An operator turns this ring by hand to set the stroke of a pneumatic gripper, and then locks it at any angle. It lies between the housing's front face (the datum, 90 mm across) and the head's rear face 23 mm ahead; the head's spigot, 80.35 mm across, reaches back into it as far as 13 mm from the datum, and a stop with an M80 × 1 outside thread, 5 mm long and kept from turning, must travel through the 13 mm behind that spigot. The stop pushes toward the head with up to 1,900 N, the ring may not stand out beyond the head's 105 mm, and 150 are needed a year.

I turn the ring from 303 stainless tube, as it is handled in use. It is 22.8 mm long, which leaves 0.2 mm to turn freely in the 23 mm gap.

The rear part carries the M80 × 1 thread. It ends 0.5 mm short of the spigot, and the front is bored to 80.5 mm, so the spigot only centres the ring and the thrust goes through the end face. That face has about 990 mm² inside its chamfers: 1,900 / 990 = 1.9 MPa.

For grip, the rear 7.5 mm has a straight knurl of 300 teeth, 90.9 mm across; the rest is smooth at 89.5 mm, with one shallow groove. An M4 hole 3.8 mm from the front edge lies over the spigot, so a set screw there locks the ring against the fixed head and not against the moving stop.

The model, in CadQuery:

```python
"""Stroke ring. Heights run forward from its own rear face, 0.1 mm ahead of the housing's front face when the play is shared evenly."""

import math
import cadquery as cq

STROKE = 8
STROKE_MIN = 4
PISTON_STROKE = 16  # the gripper's piston spreads the jaws by a cone of 1 : 1 on the diameter, so it moves twice as far as each jaw
TAPER = STROKE / PISTON_STROKE
STOP_TRAVEL = (STROKE - STROKE_MIN) / TAPER
EDGE, LEAD_IN = 0.3, 0.5
RING_L, RING_PLAY, RING_D, KNURL_L = 23, 0.2, 89.5, 7.5
SEAM_AT, SEAM_W, SEAM_DEPTH = 14.5, 0.8, 0.5  # the ring's two smooth bands are one piece, parted by a groove
KNURL_TEETH, KNURL_MODULE, KNURL_SHIFT = 300, 0.3, 0.5
KNURL_D = KNURL_MODULE * (KNURL_TEETH + 2 + 2 * KNURL_SHIFT)
RING_THREAD = 80
RING_PILOT = 80.5
THREAD_CLEAR = 0.5  # the thread ends so far behind the head's spigot, and the ring thrusts only on its end faces
LOCK_M = 4
LOCK_ANGLE = 270
LOCK_FROM_FRONT = 3.8
STOP_FLANGE_T = 5
SPIGOT_L = RING_L - STOP_FLANGE_T - STOP_TRAVEL


def polar(r, angle):
    return r * math.cos(math.radians(angle)), r * math.sin(math.radians(angle))


def broken(contour):
    """A turned contour (diameter, height, chamfer) with its chamfers worked in; a chamfer is one size or (across, along)."""
    out = []
    for k, (d, z, *size) in enumerate(contour):
        if not size:
            out.append((d, z))
            continue
        across, along = size[0] if isinstance(size[0], tuple) else size * 2
        for d2, z2, *_ in (contour[k - 1], contour[(k + 1) % len(contour)]):
            out.append((d, z + math.copysign(along, z2 - z)) if d2 == d else (d + math.copysign(2 * across, d2 - d), z))
    return out


def half_section(contour):
    return cq.Workplane("XZ").polyline([(d / 2, z) for d, z in broken(contour)]).close()


def ring_section(inner, outer, start, length):
    return half_section([(inner, start), (outer, start), (outer, start + length), (inner, start + length)])


def side_plane(angle, out):
    """A plane beside the axis that looks outward at that angle; its x runs round the body and its y along it."""
    return cq.Plane(origin=(*polar(out, angle), 0), xDir=(*polar(1, angle + 90), 0), normal=(*polar(1, angle), 0))


def mirrored(flank):
    return [(r, -t) for r, t in flank] + list(flank[::-1])


def ring_contour():
    length, thread = RING_L - RING_PLAY, RING_L - SPIGOT_L - RING_PLAY / 2 - THREAD_CLEAR
    return [(RING_THREAD, 0, EDGE), (KNURL_D, 0, LEAD_IN), (KNURL_D, KNURL_L - EDGE), (RING_D, KNURL_L), (RING_D, length, EDGE),
            (RING_PILOT, length, LEAD_IN), (RING_PILOT, thread), (RING_THREAD, thread - (RING_PILOT - RING_THREAD) / 2)]


ring = half_section(ring_contour()).revolve(360, (0, 0, 0), (0, 1, 0))
seam = ring_section(RING_D - 2 * SEAM_DEPTH, KNURL_D, SEAM_AT, SEAM_W).revolve(360, (0, 0, 0), (0, 1, 0))

gap = (
    cq.Workplane("XY")
    .polyline(mirrored([(k * KNURL_MODULE, KNURL_MODULE * (math.pi / 4 + k * math.tan(math.radians(20)))) for k in (-1.25, 1.25)]))
    .close()
    .extrude(KNURL_L)
    .val()
)
knurl = (
    cq.Workplane("XY")
    .polarArray(KNURL_D / 2 - KNURL_MODULE, 180 / KNURL_TEETH, 360, KNURL_TEETH)
    .eachpoint(lambda loc: gap.moved(loc))
)

lock = (
    cq.Workplane(side_plane(LOCK_ANGLE, RING_D / 2))
    .center(0, RING_L - RING_PLAY - LOCK_FROM_FRONT)
    .circle(LOCK_M / 2)
    .extrude(-(RING_D - RING_THREAD) / 2)
)

result = ring.cut(seam).cut(knurl).cut(lock)
```
